A 1.8 kg servo rotor running at up to 5000 rpm needs a place at each end where metal can be taken away to balance it. The ring presses onto a 26.04 mm steel shaft seat and lies against the ends of the core and its magnets, which span radii of 17.5 to 21.1 mm; at the front it also spaces the core 6 mm from a 34 mm shaft collar. It must pass with the rotor through a 44 mm stator bore and stay tight at 115 °C, and the yearly need is 40,000.

Steel against the magnets' ends would short part of their flux, so the ring is aluminium 6061, turned from tube and parted off.

Aluminium grows faster than the shaft, which sets the fit. The bore is 25.97 mm, 0.07 mm under the seat. From 20 to 115 °C the ring gains about 0.03 mm on the steel, so some 0.04 mm of grip remains.

The outside is 41 mm, which clears the stator bore by 1.5 mm all round and leaves a band 7.5 mm deep for balancing cuts. The width is the 6 mm that the core's position asks for. Chamfers of 0.5 mm on all four edges lead the ring onto the shaft, and both ends of the rotor take the same piece.

CAD program (build123d, mm):

```python
"""Balance ring."""

from build123d import *

LEAD_IN = 0.5
CORE_BORE = 26
BALANCE_D, BALANCE_BORE, BALANCE_WIDTH = 41, CORE_BORE - 0.03, 6  # tight when hot too


def annulus(inner, outer, z=0):
    with BuildSketch(Plane.XY.offset(z)) as ring:
        Circle(outer / 2)
        Circle(inner / 2, mode=Mode.SUBTRACT)
    return ring.sketch


with BuildPart() as ring:
    extrude(annulus(BALANCE_BORE, BALANCE_D), BALANCE_WIDTH)
    chamfer(ring.edges().filter_by(GeomType.CIRCLE), LEAD_IN)

result = ring.part
```
